The name badge of a bench instrument sits across a raised coloured strip on the front panel. It should look as if it clasps the strip.

The strip is 3 mm thick and at most 45 mm wide where the badge crosses it; it narrows downward, to 40 mm at the badge's lower edge. It has two 3.1 mm holes right through, 12 mm to each side of its middle and on the badge's own centre line. To both sides of the strip lies the flat panel.

A lens begins 15 mm above the badge's centre line. The front must offer a flat field of at least 45 × 18 mm for the name.

There is no load beyond cleaning, and it is never removed. Yearly need: 1,000.

The badge has to bridge a step of 3 mm and still look solid, so it is a small moulded block in ABS with a channel in its back.

It is 53 × 23 × 5.5 mm. The channel is 45.4 mm wide and 3 mm deep, and runs through from top to bottom. It clears the strip by at least 0.2 mm on each side, and by 2.6 mm at the badge's lower edge, where the strip is narrower. That leaves a 3.8 mm leg on either side, which reaches the panel and closes the view under the badge from the side. The wider gaps at the lower edge can be seen only from below. Over the strip, 2.5 mm of material remains.

Two 3 mm pegs, 12 mm from the middle, enter the strip's holes and keep the badge level while the adhesive sets. At 2.5 mm long they stop 0.5 mm short of the panel.

The sides have 2° of draft. The two short front edges have a 1.2 mm chamfer, which leaves a flat field of about 50 × 22.6 mm. The upper edge stands 11.5 mm above the centre line, clear of the lens.

CAD program (CadQuery, mm):

```python
"""Badge."""

import cadquery as cq

# the origin is the middle of the badge's back, on the panel; y runs up the panel and z out of it
TONGUE_W = 45
TONGUE_T = 3
BADGE_W = 53
BADGE_H = 23
BADGE_T = 5.5
BADGE_PEG_X = 12
TONGUE_GAP = 0.4

body = (
    cq.Workplane("XY")
    .rect(BADGE_W, BADGE_H)
    .extrude(BADGE_T, taper=2)
    .faces(">Z")
    .edges("|Y")
    .chamfer(1.2)
)

tongue = cq.Workplane("XY").box(
    TONGUE_W + TONGUE_GAP, 2 * BADGE_H, TONGUE_T, centered=(True, True, False)
)

pegs = (
    cq.Workplane("XY", origin=(0, 0, TONGUE_T))
    .pushPoints([(-BADGE_PEG_X, 0), (BADGE_PEG_X, 0)])
    .circle(3 / 2)
    .extrude(-2.5)
)

result = body.cut(tongue).union(pegs)
```
